Each of a cart's four lift screws pushes up on an aluminium deck through this part, with up to 6.7 kN, while thread friction tries to turn the screw with 16 N m. Heights are from the screw's shoulder: a 16 mm spigot with a 7 mm cross hole at 16 mm rises to 38 mm, a spherical washer pair 30 mm across and 9.1 mm high sits round it on the shoulder, and the floor of an 82 mm recess in the deck is at 40 mm, with four M8 screws coming down 12 mm below it on a 60 mm circle. The deck sags and tilts slightly under load, a spring cover with a 50.5 mm bore ends at 26 mm, and the yearly need is 400. With the deck lowered, the top of the jack's cover, a ring from 31.5 to 42 mm across, lies at -6 mm, and this part must land on it as the lift's lower hard stop.

The head must pass 6.7 kN straight up yet let the deck tilt, so it bears on the spherical washers and touches the screw nowhere else tightly.

It is turned from C45 and blackened. Bore and washer seat are cut in one chucking, so they share an axis.

- The bore is 17 mm on the 16 mm spigot, and the washer pocket 32 mm on 30 mm washers, which leaves room to rock and shift.
- A 6 mm cross hole holds a pin that passes loosely through the spigot. It stops the screw from turning but carries no lift.
- The 80 mm flange floats 1 mm all round in its recess. Its 14 mm thickness gives the M8 screws their 12 mm of thread.
- A 50 mm step under the flange centres the spring cover, and the hub below narrows to 40 mm. Its end face, 33 to 39 mm across, lands on the jack's cover if the lift overruns by 6 mm.

CAD program (build123d, mm):

```python
"""Head flange."""

import math
from build123d import *

HEIGHT = 380
DOWEL = 6
LEAD_IN = 0.5


def sin(degrees):
    return math.sin(math.radians(degrees))


def cos(degrees):
    return math.cos(math.radians(degrees))


def ring(diameter, count, first=0):
    return [(diameter / 2 * cos(first + k * 360 / count), diameter / 2 * sin(first + k * 360 / count)) for k in range(count)]


PIN_H = 13
DECK_T = 35
DECK_TOP = HEIGHT - PIN_H
DECK_Z = DECK_TOP - DECK_T  # the lowered deck's underside, over the floor. It stands 8 over the cart's sheet steel body: a pinch point that no sensor guards, so load stations are marked as hazard zones
HEAD_CIRCLE = 60
PILOT_DEPTH = 2
RIB_TOP = 142
SHELF_T = 10
FACING = 1
SHELF_TOP = RIB_TOP + SHELF_T
SHELF_Z = SHELF_TOP - FACING
OVERTRAVEL = 6
COVER_TOP = 137
SHOULDER_Z = COVER_TOP + OVERTRAVEL
HEAD_D = 80
HEAD_T = 14
HEAD_HUB = 40
HEAD_STEP = 50
SPIGOT_D = 16
CROSS_PIN_Z = 16
SWIVEL_D = 30
SWIVEL_H = 9.1
SWIVEL_PLAY = 1  # round spigot, cross pin and washers: the head rocks and shifts on its screw as the deck sags
HEAD_H = DECK_Z + PILOT_DEPTH - SHELF_Z - SHOULDER_Z
NORMAL = {"X": (1, 0, 0), "-X": (-1, 0, 0), "Y": (0, 1, 0), "-Y": (0, -1, 0), "Z": (0, 0, 1), "-Z": (0, 0, -1)}


def facing(origin, z_way, x_way=None):
    """The place whose own Z (and X) point those ways."""
    return Plane(origin, x_dir=NORMAL.get(x_way, x_way), z_dir=NORMAL.get(z_way, z_way)).location


def outline(points, plane=Plane.XY):
    with BuildSketch(plane) as face:
        with BuildLine():
            Polyline(*points, close=True)
        make_face()
    return face.sketch


def turned(profile):
    """A body of revolution about Z through (diameter, z) corners."""
    with BuildPart() as part:
        revolve(outline([(d / 2, z) for d, z in profile], Plane.XZ), Axis.Z)
    return part.part


def holes(sizes):
    """Circles from {diameter: spots}."""
    with BuildSketch() as circles:
        for d, spots in sizes.items():
            with Locations(*spots):
                Circle(d / 2)
    return circles.sketch


HEAD_OUTSIDE = [(HEAD_HUB - 1, 0), (HEAD_HUB, LEAD_IN), (HEAD_HUB, HEAD_H - HEAD_T - 6), (HEAD_STEP, HEAD_H - HEAD_T - 3), (HEAD_STEP, HEAD_H - HEAD_T), (HEAD_D, HEAD_H - HEAD_T), (HEAD_D, HEAD_H - LEAD_IN), (HEAD_D - 1, HEAD_H)]
HEAD_BORE, SWIVEL_ROOM = SPIGOT_D + SWIVEL_PLAY, SWIVEL_D + 2 * SWIVEL_PLAY
HEAD_INSIDE = [(HEAD_BORE, HEAD_H), (HEAD_BORE, SWIVEL_H), (SWIVEL_ROOM, SWIVEL_H), (SWIVEL_ROOM, LEAD_IN), (SWIVEL_ROOM + 1, 0)]

with BuildPart() as flange:
    add(turned(HEAD_OUTSIDE + HEAD_INSIDE))
    extrude(Pos(Z=HEAD_H) * holes({8: ring(HEAD_CIRCLE, 4)}), -HEAD_T, mode=Mode.SUBTRACT)
    with Locations(facing((0, 0, CROSS_PIN_Z), "Y")):
        Hole(DOWEL / 2, HEAD_HUB)

result = flange.part
```
